Joint between a breaker's link and an outlet's wire, one phase, 32 A. Five a board: 100,000 a year.

It slides from below into a closed plastic cell. The cell is 8.9 x 12.9 at its mouth, 8.3 x 12.3 at its far end, and 29 long. Datum: underside of the cell's roof, at the middle of the terminal's place, 12.8 from the far end. Both wires lie 8.6 under the roof. The link enters from above and can be up to 10 mm²; the outlet's wire enters from below and is 6 mm². Both have ferrules 12 mm long. A driver reaches in through 4.6 mm holes in the roof, 6 above and 6 below the datum. The fitter must be able to undo one wire without freeing the other.

A plain block does this job, sawn from 8 x 12 brass bar, then drilled and tapped. It needs no tool of its own, and free-cutting brass takes threads cleanly.

The length is 25, so that two 12 mm ferrules lie end to end, each in a bore 12.5 deep. The bores are 5.5 for the link and 4.5 for the outlet's wire, with their axis 4 above the underside. That leaves walls of 1.25 beside the larger one.

Each wire has its own M4 hole, 6 from the middle, so either can be undone alone. The thread has at least 5.25 mm of brass, more than one diameter.

At the screw over the larger bore about 51 mm² of metal remains. The current density is 32 / 51 = 0.6 A/mm², so the block itself hardly warms.

CAD program (FreeCAD, mm):

```python
"""Phase terminal. A brass block: one feed comes in from above, and each way takes an outlet's wire from below.

z = 0 is the block's underside, 12.6 under the brief's datum; z points to the cell's roof, and y up the board.
"""

import FreeCAD as App
import Part
from FreeCAD import Vector

BLOCK_W, BLOCK_L, BLOCK_H, BORE_Z = 8, 25, 12, 4  # two DIN 46228 ferrules of 12 lie end to end
WIRE_BORE, FEED_BORE = 4.5, 5.5  # for ferrules of 6 and 10 mm2
CLAMP_D = 4
CLAMP_Y = 6
WAY_PITCH = 7


def block_bores(ways):
    """Place, side and size of a block's bores."""
    return [(0, 1, FEED_BORE), *[((k - (ways - 1) / 2) * WAY_PITCH, -1, WIRE_BORE) for k in range(ways)]]


def block_width(ways):
    return BLOCK_W + (ways - 1) * WAY_PITCH


ways = 1

width = block_width(ways)
block = Part.makeBox(width, BLOCK_L, BLOCK_H, Vector(-width / 2, -BLOCK_L / 2, 0))
for x, side, d in block_bores(ways):
    start = Vector(x, 0, BORE_Z)
    bore = Part.makeCylinder(d / 2, BLOCK_L / 2, start, Vector(0, side, 0))
    tip = Part.makeCone(d / 2, 0, 0.3 * d, start, Vector(0, -side, 0))
    clamp = Part.makeCylinder(CLAMP_D / 2, BLOCK_H - BORE_Z, Vector(x, side * CLAMP_Y, BORE_Z))
    block = block.cut(bore).cut(tip).cut(clamp)

result = block.removeSplitter()
Part.show(result)
```
